Please design the retainer for a 25 mm pivot pin that sticks out of a steel wall. Take the pin's axis and the wall's outer face as datum.

The pin has a flat-bottomed slot across its upper side. The slot is 5 mm wide, starts 0.1 mm inside the wall's face, and its floor is 8.5 mm above the axis. The wall has two M5 threads, 18.6 mm above the axis and 18 mm to either side of it.

Friction in the pin's bushes tries to turn it with up to 11 N·m and to slide it with up to 0.9 kN. The retainer has to come off with one hand tool when the pin is drawn. The place is dry but dusty, behind a cover. We need 600 a year.

A flat bar across the slot stops both movements at once, so the part is a plain rectangle, 60 x 20, laser cut from S235 and zinc plated.

The slot sets the thickness: 4.76 mm plate goes into 5 mm with 0.24 to spare. With the screws on the centre line, the 20 mm width puts the lower edge 8.6 mm above the pin's axis, 0.1 clear of the slot's floor. The pin can therefore turn only a trace before the edge holds it. At 11 N·m that edge takes about 11/0.009 = 1.2 kN, which the two M5 screws share.

The holes are 5.5 mm at 36 centres, and 9 mm of plate remains beyond each. Corners are rounded to 3 mm.

The model, in CadQuery:

```python
"""Keeper plate.

The origin is the middle of its back, on the wall's outer face and 18.6 above the pin's axis; y points up, z out of the wall.
"""

import cadquery as cq

PLATE_T = 4.76  # 3/16 inch plate
CLEAR = {3: 3.4, 4: 4.5, 5: 5.5, 6: 6.6, 8: 9, 10: 11}  # clearance holes, ISO 273 medium
KEEPER = (60, 20)
KEEPER_HOLES = 36


keeper = (
    cq.Workplane("XY")
    .box(*KEEPER, PLATE_T, centered=(True, True, False))
    .edges("|Z")
    .fillet(3)
    .faces(">Z")
    .workplane(origin=(0, 0, PLATE_T))
    .pushPoints([(-KEEPER_HOLES / 2, 0), (KEEPER_HOLES / 2, 0)])
    .hole(CLEAR[5])
)

result = keeper
```
